The frame is the fixed jaw of a guitar capo. A screw in it pushes a pivoted arm against the neck. Datum: where the screw leaves the frame; Y up the screw, Z along the pivot; mm.
- Screw: M4 x 0.7, at least 3.5 of thread engaged. A knob's 17.5 bore sinks around its support, rim down to Y -2.9.
- String pad: glued seat from (-22.6, -60.3), rising at 37.5°, 67.3 long, 10.5 wide.
- Pivot: 2 mm coiled pin at (13.5, -6.4), tight here.
- Arm: cheeks 11.65 apart; its floor stops opening at 12.5° slope, through Y -4.75 on the screw's axis. The floor then runs only from X -3.5 to 4: ahead of it a wall rises through (-4, -1.5) to (-7.1, 1), behind it the arm drops away through (7.4, -7.8) to (11, -9.8).
- Spring round the pin, at the rear: 3.4 across, 2.2 long, 0.5 wire; 4 mm leg at -35°, long leg toward -X swinging 3.5° up, 17.2° down.
- 100 N square to the seat's middle, no permanent bend.
- 25 g at most; 50,000 a year; no moving core.

Strength, mass and volume point to die-cast A380 aluminium; zinc would break the 25 g limit. The die parts in the middle plane with 1.5° of draft, and every cast feature draws along Z.

The body is 11 mm wide, which leaves play between the cheeks. The bar deepens from about 3 mm at its tip to 5.4 mm at the root, where 100 N gives 100 x 32 / 53 = 60 MPa against a yield of 160. A rib 8 mm wide and 0.7 mm high keys the pad and sweeps up at R3.4 to brace the inner corner.

The boss gives 4.75 mm of height for the thread. Its 7.8 mm radius passes inside the knob's bore, and its underside slopes at 12.5° to meet the arm's floor flat. The spring's round seat is 2.4 mm deep, which with the hole's countersink leaves 8.4 mm to grip the pin. A slot holds the short leg, and a lane 0.8 mm deep lets the long leg swing.

CAD program (CadQuery, mm):

```python
"""Frame."""

import cadquery as cq
import math

DRAFT, CORE_DRAFT, CORE_R = 1.5, 5, 0.5
PIN_D = 2
PIN_MOUTH = 2.4
PIVOT = cq.Vector(13.5, -6.4)
BAR_TIP, BAR_ANGLE = (-22.6, -60.3), 37.5
BAR = cq.Plane(origin=(*BAR_TIP, 0),
               xDir=(math.cos(math.radians(BAR_ANGLE)), math.sin(math.radians(BAR_ANGLE)), 0),
               normal=(0, 0, 1))
FRAME_W = 11
FRAME_EDGE, BAR_ROOT, BAR_DEPTH = 0.6, 64, 5.4
END_DEPTH, END_LEAN, END_R, END_RISE = 2.6, 10, 1.8, 0.4
BAR_SECTIONS = [  # place along the bar, depth, radius of the back
    (-1, END_DEPTH, 1.4), (12, 3.6, 2.4), (25, 4.4, 3.2), (38, 5, 3.3),
    (51, 5.3, 1.9), (60, BAR_DEPTH, 0.8), (BAR_ROOT, BAR_DEPTH, FRAME_EDGE)]
INNER_CORNER, INNER_R, SIDE_INNER = 67.4, 1.5, (22, -13.3)
OUTER_CORNER, OUTER_R, SIDE_OUTER = 73.9, 5.3, (26, -8.8)
BOSS_NOSE, BOSS_THROAT, BOSS_BACK, BOSS_STEP, BOSS_EDGE = -5.3, -3.8, 6.1, 1.2, 0.3
BOSS_H, BOSS_CHIN, BOSS_HEEL = 4.75, -3, cq.Vector(14, -3.9)
BOSS_R, BOSS_FOOT_R, BOSS_FOOT_Y, BOSS_TOE_Y = 7.8, 1.5, -3.3, -4.3
TAIL_END, TAIL_BELLY, TAIL_ROOT = (2.8, -4.8), (8.2, -7.95), (13, -9.9)
SHOULDER = (13.9, -3.5)  # cut down to clear the knob's rim by 0.5
RIB_START, RIB_CORNER, RIB_LEAN, RIB_H, RIB_W, RIB_R = 3, 67.5, 18, 0.7, 8, 3.4
FLOOR_TILT = 9
STRING_PAD_T = 5.7
THREAD_D, PITCH = 4, 0.7
THREAD_MOUTH = 4.3
WIRE_D = 0.5
COIL_R = 1.45
COIL_PLAY = 0.1
SHORT_LEG = 4
SHORT_LEG_ANGLE = 145
POCKET_R, POCKET_DEPTH = COIL_R + WIRE_D / 2 + COIL_PLAY, 2.4  # centres the coil on the bore
LEG_SLOT_W = 1.5
LANE_DEPTH, LANE_L, LANE_OPEN, LANE_SHUT = 0.8, 20, -4.5, 20  # wider than the long leg's swing
ARM_OPEN = -3.5


def slope(angle):
    return math.tan(math.radians(angle))


def on_bar(along, up):
    return BAR.toWorldCoords((along, up)).toTuple()[:2]


def turned(x, y, angle):
    c, s = math.cos(math.radians(angle)), math.sin(math.radians(angle))
    return x * c - y * s, x * s + y * c


def outline(corners, plane="XY"):
    """A closed wire from corners (x, y, radius)."""
    points = [cq.Vector(x, y) for x, y, _ in corners]
    sketch = cq.Workplane(plane)
    for i, corner in enumerate(points):
        radius = corners[i][2]
        back = (points[i - 1] - corner).normalized()
        ahead = (points[(i + 1) % len(points)] - corner).normalized()
        half = back.getAngle(ahead) / 2
        reach = radius / math.tan(half)
        start = corner + back * reach
        sketch = sketch.lineTo(start.x, start.y) if i else sketch.moveTo(start.x, start.y)
        if radius:
            middle = corner + (back + ahead).normalized() * (radius / math.sin(half) - radius)
            end = corner + ahead * reach
            sketch = sketch.threePointArc((middle.x, middle.y), (end.x, end.y))
    return sketch.close()


def drafted(sketch, width):
    """A slab with draft to both sides of the parting plane."""
    return sketch.extrude(width / 2, taper=DRAFT).mirror("XY", union=True)


def bar_section(along, depth, back_r):
    half, lean = FRAME_W / 2, FRAME_W / 2 * slope(DRAFT)
    plane = cq.Plane(origin=(*on_bar(along, 0), 0), xDir=(0, 0, -1), normal=BAR.xDir)
    return outline([
        (0, 0, 0), (-half, -lean, FRAME_EDGE), (-half, lean - depth, back_r),
        (0, -depth, 0), (half, lean - depth, back_r), (half, -lean, FRAME_EDGE)], plane)


def string_bar():
    """The tapered bar, whose round back fades out toward the corner."""
    lean = END_DEPTH * slope(END_LEAN)
    bar = cq.Solid.makeLoft([bar_section(*row).val() for row in BAR_SECTIONS])
    rounded_end = outline([(-lean, END_DEPTH, 0), (lean, END_RISE - END_DEPTH, END_R),
                           (OUTER_CORNER, -5 * BAR_DEPTH, 0), (OUTER_CORNER, END_DEPTH, 0)], BAR)
    return cq.Workplane(obj=bar).intersect(drafted(rounded_end, 2 * FRAME_W))


def pad_rib(play=0):
    """The rib that keys the string pad and sweeps up to brace the corner; with play, its groove in the pad."""
    top, corner = RIB_H + play, RIB_CORNER - play
    side = outline([(RIB_START - RIB_H - play, -RIB_H, 0), (RIB_START - play, top, CORE_R), (corner, top, RIB_R),
                    (corner - STRING_PAD_T * slope(RIB_LEAN), top + STRING_PAD_T, 0),
                    (corner, top + STRING_PAD_T, 0), (corner, -RIB_H, 0)], BAR)
    return drafted(side, RIB_W + 2 * play)


def boss():
    """The screw's nut: its underside stops the opened arm, and its round heel braces the tail inside the knob's cup."""
    fall = slope(FLOOR_TILT - ARM_OPEN)
    side = outline([(BOSS_NOSE, 0, BOSS_EDGE),  # rounded lip
                    (BOSS_THROAT, -BOSS_STEP, CORE_R), (BOSS_CHIN, -BOSS_H - BOSS_CHIN * fall, BOSS_EDGE),
                    (BOSS_HEEL.x, -BOSS_H - BOSS_HEEL.x * fall, 0), (BOSS_HEEL.x, BOSS_HEEL.y, 0),
                    (BOSS_BACK, -BOSS_STEP, CORE_R), (BOSS_BACK, 0, BOSS_EDGE)])
    heel = outline([(0, BOSS_H, 0), (BOSS_R, BOSS_H, 0), (BOSS_R, BOSS_FOOT_Y, BOSS_FOOT_R),
                    (BOSS_HEEL.x, BOSS_TOE_Y, 0), (BOSS_R, -2 * BOSS_H, 0), (0, -2 * BOSS_H, 0)])
    return drafted(side, FRAME_W).intersect(heel.revolve(360, (0, 0, 0), (0, 1, 0)))


def spring_pocket():
    """A round seat for the coil and a slot for the short leg, both inside the frame's edges, and the long leg's lane."""
    def below(depth):
        return cq.Workplane("XY", origin=(PIVOT.x, PIVOT.y, -FRAME_W / 2 - depth))

    # each is drawn at its wide mouth and narrows toward its floor
    spread = 2 * POCKET_DEPTH * slope(CORE_DRAFT)
    seat = below(POCKET_DEPTH).circle(POCKET_R + spread).extrude(2 * POCKET_DEPTH, taper=CORE_DRAFT)
    leg_slot = (
        below(POCKET_DEPTH)
        .transformed(rotate=(0, 0, SHORT_LEG_ANGLE))
        .center(-SHORT_LEG / 2, (LEG_SLOT_W - WIRE_D) / 2 - COIL_R)
        .slot2D(SHORT_LEG + LEG_SLOT_W + 2 * spread, LEG_SLOT_W + 2 * spread)
        .extrude(2 * POCKET_DEPTH, taper=CORE_DRAFT)
    )
    lane = (
        below(LANE_DEPTH)
        .polyline([turned(x, POCKET_R - COIL_PLAY / 2, LANE_OPEN) for x in (0, -LANE_L)]
                  + [turned(x, COIL_R - WIRE_D, LANE_SHUT) for x in (-LANE_L, 0)])
        .close()
        .offset2D(2 * LANE_DEPTH * slope(CORE_DRAFT), "intersection")
        .extrude(2 * LANE_DEPTH, taper=CORE_DRAFT)
    )
    return seat.union(leg_slot).union(lane)


drilled = True

inner, outer = on_bar(INNER_CORNER, 0), on_bar(OUTER_CORNER, -BAR_DEPTH)

# corner, side arm and tail
hook_wire = (
    cq.Workplane("XY")
    .moveTo(*inner)
    .lineTo(*on_bar(BAR_ROOT - INNER_R, 0))
    .lineTo(*on_bar(BAR_ROOT - INNER_R, -BAR_DEPTH))
    .lineTo(*outer)
    .threePointArc(SIDE_OUTER, SHOULDER)
    .lineTo(TAIL_END[0], SHOULDER[1])
    .lineTo(*TAIL_END)
    .lineTo(*TAIL_BELLY)
    .lineTo(*TAIL_ROOT)
    .threePointArc(SIDE_INNER, inner)
    .close()
    .val()
)
hook = (
    cq.Sketch()
    .face(hook_wire)
    .vertices(cq.selectors.NearestToPointSelector((*inner, 0)))
    .fillet(INNER_R)
    .reset()
    .vertices(cq.selectors.NearestToPointSelector((*outer, 0)))
    .fillet(OUTER_R)
    .reset()
)
frame = drafted(cq.Workplane("XY").placeSketch(hook), FRAME_W)
frame = frame.faces("<Z or >Z").edges().fillet(FRAME_EDGE)

# string bar, on the corner's squared end
frame = (
    frame
    .cut(cq.Workplane(BAR).box(2 * BAR_ROOT, 3 * BAR_DEPTH, 2 * FRAME_W))
    .union(string_bar())
    .union(pad_rib())
    .union(boss())
    .cut(spring_pocket())
)

if drilled:
    frame = (
        frame
        .copyWorkplane(cq.Workplane("XY", origin=(PIVOT.x, PIVOT.y, FRAME_W / 2)))
        .pushPoints([(0, 0)])
        .cskHole(PIN_D, PIN_MOUTH, 90, FRAME_W)
        .copyWorkplane(cq.Workplane("ZX"))
        .pushPoints([(0, 0)])
        .cskHole(THREAD_D, THREAD_MOUTH, 90, BOSS_H + PITCH)
    )

result = frame
```
